We need the cover for the lower half of a drone's hub, 100 a year. Datum: hub axis, arm plane at z 0, +Y forward.

- The upper cover meets it at z 0, with a radius of 170.
- Six arm sockets, every 60° from +X, have two 45.5 mm bands each, one centred 283 out, the other ending at 308.
- At 283 a screw with a 6 mm shoulder and 14 mm head passes the cover into each socket. Looking outward, it sits 15° right of straight down at 0°, 120° and 240°, and 25° left on the others.
- Four 10 mm posts pass at (±78.7, ±101.2).
- Beams outside have their tops at z -52. Wiring inside reaches z -43.
- It holds an M12 socket in the middle, and an M12 button and two M6 antennas under the tail (-Y).
- A 6 mm grommet sits under the arms at 0° and 180°.
- Antenna clamps, 14 mm wide, grip this cover and the upper one together round the arms: at 0° and 180° on a diameter of 49, centred 300 out, and at 180° also on a diameter of about 59.5, centred 208 out.

It sees sun and rain, but no flight loads beyond those of the antennas.

Nothing structural rests on this cover, so it can be thin plastic. ASA stands sunlight, and at 100 a year a forming tool is much cheaper than an injection mould. The cover ends at the arm plane, so the bowl and its six half-round stubs leave the tool in one pull.

The wall is 1.6 mm. At their ends the stubs are 49 mm outside and 45.8 inside, which leaves 0.15 mm round the sockets' bands. A formed sheet can stray by more than that, but a thin, open half-round springs over its bands. Toward the hub they widen to about 65 mm and run into the bowl on a 16 mm radius. The floor lies at z -50.8, 1.2 mm above the beams. At z -51.9 it would clear them by only 0.1 mm. That is too little: a formed sheet can stray by 0.5 mm, and the beams bend upward at a landing, for which 0.7 mm is now left. There are still 6 mm between the floor's inside and the wiring.

All openings are routed afterwards. The screw holes are 7.5 mm, so the 14 mm heads hold the cover while the shoulders pass freely. The post holes are 13 mm, 1.5 mm clear all round, so a landing doesn't load the plastic.

Two 5 mm holes at (0, ±60) drain the flat floor. The socket fills the only other hole in it, so without them rain that gets in would stand about 5 mm deep before it reached the post holes, and wash up to the electrics when the drone tilts.

The part in FreeCAD (millimetres):

```python
"""Lower shell."""

import FreeCAD as App
import Part
from FreeCAD import Vector
import math


def sin(degrees):
    return math.sin(math.radians(degrees))


def cos(degrees):
    return math.cos(math.radians(degrees))


def polar(radius, degrees):
    return radius * cos(degrees), radius * sin(degrees)


X_AXIS, Y_AXIS, Z_AXIS = Vector(1, 0, 0), Vector(0, 1, 0), Vector(0, 0, 1)
ARM_COUNT = 6
ARM_STEP = 360 / ARM_COUNT
ARMS = range(ARM_COUNT)
CW_ARMS = (0, 2, 4)
WHIP_ARMS = (0, 3)
SIDES = (-1, 1)
CORNERS = [(i, j) for i in SIDES for j in SIDES]
PLATE = 2
HUB_R, HUB_TOP, HUB_FLOOR, SHELL_WALL = 170, 48, -52, 1.6
SHOULDER_R = 95
BELLY_R = 36
BELLY_TURN = 52
KEEL_R = 106  # keeps the floor 1.2 mm above the gear's beams, whose tops lie at HUB_FLOOR
KEEL_X, KEEL_Z = HUB_R - BELLY_R + (BELLY_R - KEEL_R) * cos(BELLY_TURN), (KEEL_R - BELLY_R) * sin(BELLY_TURN)
STUB_ROOT, STUB_ROOT_D, STUB_NECK, STUB_END, STUB_D, STUB_BLEND = 120, 73, 276, 308, 49, 16
COAX_AT = 232
LEAD_HOLE = 6
DRAIN_AT, DRAIN_D = 60, 5  # in the flat floor, fore and aft of the pod socket
STUB_ANTENNA_BEARINGS, STUB_ANTENNA_LEAN = (262, 278), 18
BUTTON_BEARING, BUTTON_LEAN, PANEL_THREAD = 270, 32, 12  # arming button under the tail and pod socket in the middle
BLOCK_IN = 122
BLOCK_FOOT = -30
BLOCK_SCREWS = [(x, y) for x in (5, 17) for y in (-17.5, 17.5)]
BLOCK_BOLTS = BLOCK_SCREWS[:2]
DECK_UNDER = BLOCK_FOOT - PLATE
KEY_AT = 283
CODE_CW, CODE_CCW = 165, 205  # roll of a second key under each stub, which lets in only an arm of its own hand
KEY_HOLE = 7.5
GEAR_X, GEAR_Y, _ = App.Rotation(Z_AXIS, ARM_STEP).multVec(Vector(BLOCK_IN + BLOCK_BOLTS[0][0], BLOCK_BOLTS[0][1], 0))  # the gear is bolted into four root blocks
GEAR_POSTS = [(i * GEAR_X, j * GEAR_Y) for i, j in CORNERS]
GEAR_POST_L = DECK_UNDER - HUB_FLOOR
GEAR_HOLE = 13
STUB_ANTENNA_THREAD = 6


def pos(x, y, z):
    return App.Placement(Vector(x, y, z), App.Rotation())


def rot(axis, degrees):
    return App.Placement(Vector(0, 0, 0), App.Rotation(axis, degrees))


def rod(start, way, diameter, length):
    return Part.makeCylinder(diameter / 2, length, start, way)


def stub_radius(station):
    return STUB_D / 2 + (STUB_ROOT_D - STUB_D) / 2 * max(STUB_NECK - station, 0) / (STUB_NECK - STUB_ROOT)


def on_belly(bearing, lean=STUB_ANTENNA_LEAN):
    """A place on the underside of the hub, Z inward."""
    return rot(Z_AXIS, bearing) * pos(KEEL_X + KEEL_R * sin(lean), 0, KEEL_Z - KEEL_R * cos(lean)) * rot(Y_AXIS, -lean)


def code(k):
    return CODE_CW if k in CW_ARMS else CODE_CCW


def on_key(k, roll):
    """Under the head of a key screw, Z outward."""
    return rot(Z_AXIS, k * ARM_STEP) * pos(KEY_AT, 0, 0) * rot(X_AXIS, roll) * pos(0, 0, STUB_D / 2)


BUTTON, POD_SOCKET = on_belly(BUTTON_BEARING, BUTTON_LEAN), pos(0, 0, KEEL_Z - KEEL_R)


def profile_arc(x, z, radius, start, end):
    """An arc on the XZ plane about (x, z), with its two ends."""
    first, middle, last = [Vector(x + radius * cos(a), 0, z + radius * sin(a)) for a in (start, (start + end) / 2, end)]
    return Part.Arc(first, middle, last).toShape(), first, last


def hub_body(inset):
    """The hub with its six stubs, smaller all round by inset; an inset body runs on past the stubs' ends."""
    top = HUB_TOP - inset
    shoulder_turn = math.degrees(math.asin(top / (SHOULDER_R - inset)))
    shoulder, _, shoulder_end = profile_arc(HUB_R - SHOULDER_R, 0, SHOULDER_R - inset, 0, shoulder_turn)
    belly, _, _ = profile_arc(HUB_R - BELLY_R, 0, BELLY_R - inset, 0, -BELLY_TURN)
    keel, _, keel_end = profile_arc(KEEL_X, KEEL_Z, KEEL_R - inset, -BELLY_TURN, -90)
    lines = Part.makePolygon([keel_end, Vector(0, 0, keel_end.z), Vector(0, 0, top), shoulder_end])
    outline = Part.Wire([belly, keel] + lines.Edges + [shoulder])
    bowl = Part.Face(outline).revolve(Vector(0, 0, 0), Z_AXIS, 360)
    bowl = bowl.rotated(Vector(0, 0, 0), Z_AXIS, ARM_STEP / 2)

    end, radius = STUB_END + 2 * inset, STUB_D / 2 - inset
    points = [(STUB_ROOT, 0), (end, 0), (end, radius), (STUB_NECK, radius), (STUB_ROOT, STUB_ROOT_D / 2 - inset)]
    outline = Part.makePolygon([Vector(x, y, 0) for x, y in points + points[:1]])
    stub = Part.Face(outline).revolve(Vector(0, 0, 0), X_AXIS, 360)

    stubs = [stub.rotated(Vector(0, 0, 0), Z_AXIS, k * ARM_STEP) for k in ARMS]
    hub = bowl.multiFuse(stubs).removeSplitter()
    roots = [e for e in hub.Edges if isinstance(e.Curve, Part.BSplineCurve) and e.CenterOfMass.Length < STUB_NECK]
    return hub.makeFillet(STUB_BLEND + inset, roots)


def hole_at(place, diameter, way=-1):
    """Mouth, direction and diameter of a hole along a place's Z axis."""
    return place.Base, place.Rotation.multVec(Vector(0, 0, way)), diameter


def lower_shell_holes():
    holes = [hole_at(on_key(k, code(k)), KEY_HOLE) for k in ARMS]
    holes += [hole_at(place, PANEL_THREAD + 0.5, 1) for place in (BUTTON, POD_SOCKET)]
    holes += [(Vector(*polar(COAX_AT, k * ARM_STEP), -stub_radius(COAX_AT)), Z_AXIS, LEAD_HOLE) for k in WHIP_ARMS]
    holes += [(Vector(0, side * DRAIN_AT, KEEL_Z - KEEL_R), Z_AXIS, DRAIN_D) for side in SIDES]
    return holes + [hole_at(on_belly(bearing), STUB_ANTENNA_THREAD + 0.5, 1) for bearing in STUB_ANTENNA_BEARINGS]


def shell_holes(holes):
    return [rod(mouth - way * 2, way, diameter, 8) for mouth, way, diameter in holes]


def hub_skin():
    return hub_body(0).cut(hub_body(SHELL_WALL))


size = 2 * STUB_END + 100
below = Part.makeBox(size, size, 100, Vector(-size / 2, -size / 2, -100))
shell = hub_skin().common(below)
shell = shell.cut(shell_holes(lower_shell_holes()))
shell = shell.cut([Part.makeCylinder(GEAR_HOLE / 2, GEAR_POST_L, Vector(x, y, HUB_FLOOR)) for x, y in GEAR_POSTS])

result = shell
Part.show(result)
```
